An evaporating flask hangs by a greased ground joint on a turning glass tube, and a part that is put on and taken off by hand must keep it from sliding off when there is no vacuum. Measured from the flask's rim, its 38 mm lip ends 4 mm toward the flask, where the neck is 33.4 mm thick; toward the drive, the 25 mm tube begins to widen to 29.2 mm at 3.5 mm, and a nut's face stands at 7 mm. A full flask weighs 13 N and its axis can point 45° down, which pulls 13 × sin 45° = 9.2 N along the joint, at up to 200 rpm and among splashes of water, ethanol and acetone; 2,000 are needed a year.

The flask's lip and the widening of the tube face away from each other, 7.5 mm apart. Two open rings with 8.5 mm between them hook behind both. If the ground joint lets go, the flask slides 1 mm, and then the 9.2 N runs from lip to tube through the clip. The rings need this 1 mm of play, because on the joint's 1:10 cone 0.1 mm in diameter moves the lip by 1 mm: with 7.5 mm between them, a flask that sits further out would not take the clip.

Acetal suits a part that is sprung open at every flask change, and ethanol and acetone do not attack it. It is injection moulded.

The rings are 25.2 and 33.6 mm inside, 0.1 mm a side larger than the glass, so they sit without strain. Their mouths are 20.6 and 28 mm wide and must spring open by 4.4 and 5.4 mm to pass. Each ring then holds its glass over more than half the circle. Flared corners at the mouths guide the clip on.

Both rings are 3 mm thick, which leaves 0.5 mm to the nut's face. The two links that join them stand 44 mm apart, 3 mm clear of the lip on each side. At the wider ring the two lugs beside the mouth are 6.5 mm wide, so that they merge with the links. Lugs of 4 mm, as at the other ring, would stop 0.3 mm short of them, and the mould would need a steel blade as thin as that slit, which soon breaks.

The part in build123d (millimetres):

```python
"""Clip. z runs along the tube's axis toward the flask, whose rim is at z = CONE_Z; the mouths open toward +y."""

from math import acos, sin, sqrt, tan
from build123d import *

CONE_Z = 77
CLIP_T, CLIP_W, CLIP_RINGS = 3, 50, [(70.5, 12.6, 10.3, 4), (CONE_Z + 5, 16.8, 14, 6.5)]  # z, inner radius, half the mouth, width of the lugs; the flask's lip has 1 mm of play
FACING = Rot(90, 0, 0)
CUT = Mode.SUBTRACT


def spans(points):
    """A profile as lines (a, b) and arcs (a, middle, b), with its corners rounded."""
    out, last = [], None
    for k, p in enumerate(points):
        here = Vector(*p[:2])
        if len(p) == 3:
            a, b = ((Vector(*points[i % len(points)][:2]) - here).normalized() for i in (k - 1, k + 1))
            half = acos(a.dot(b)) / 2
            start, end = here + a * (p[2] / tan(half)), here + b * (p[2] / tan(half))
            out += [(last, start)] * (last is not None) + [(start, here + (a + b).normalized() * (p[2] / sin(half) - p[2]), end)]
            last = end
        else:
            out += [(last, Vector(*p[2:]), here) if len(p) == 4 else (last, here)] * (last is not None)
            last = here
    return [s for s in out if (s[0] - s[-1]).length > 1e-6]


def outline(points):
    runs = spans(points)
    runs += [(runs[-1][-1], runs[0][0])] * ((runs[-1][-1] - runs[0][0]).length > 1e-6)
    face = Face(Wire([Edge.make_line(*s) if len(s) == 2 else Edge.make_three_point_arc(*s) for s in runs]))
    return face if face.normal_at().Z > 0 else -face


def mirrored(half):
    """A whole outline from its right half."""
    return half + [(-p[0], *p[1:]) for p in half[::-1]]


def pad(points, z0, z1, draft=0, mode=Mode.ADD, at=Location()):
    """Extrudes an outline from z0 to z1; it narrows on its way by the draft."""
    face = Pos(0, 0, z0) * outline(points)
    solid = Solid.extrude_taper(face if z1 > z0 else -face, (0, 0, z1 - z0), draft) if draft else Solid.extrude(face, (0, 0, z1 - z0))
    return add(at * solid, mode=mode)


(low, *_), (high, *_) = CLIP_RINGS
with BuildPart() as clip:
    for z, r, mouth, lug in CLIP_RINGS:
        y = sqrt(r * r - mouth * mouth)
        with BuildSketch(Plane.XY.offset(z)):
            Circle(r + CLIP_T)
            with Locations((0, y + 2 - lug / 2)):  # the wider ring's lugs reach back into the links
                Rectangle(CLIP_W - 2 * CLIP_T, lug)
            Circle(r, mode=CUT)
            add(outline(mirrored([(mouth, 0), (mouth, y + 0.5), (mouth + 1.5, y + 2), (CLIP_W, y + 2), (CLIP_W, CLIP_W)])), mode=CUT)
        extrude(amount=CLIP_T)
    for side in (-1, 1):
        x = side * (CLIP_W / 2 - CLIP_T)
        loop = [(x - side * 3, low), (x + side * CLIP_T, low, 4), (x + side * CLIP_T, high + CLIP_T, 4), (x - side * 3, high + CLIP_T),
                (x - side * 3, high), (x, high), (x, low + CLIP_T), (x - side * 3, low + CLIP_T)]
        pad(loop, -7, -2.5, at=FACING)

result = clip.part
```
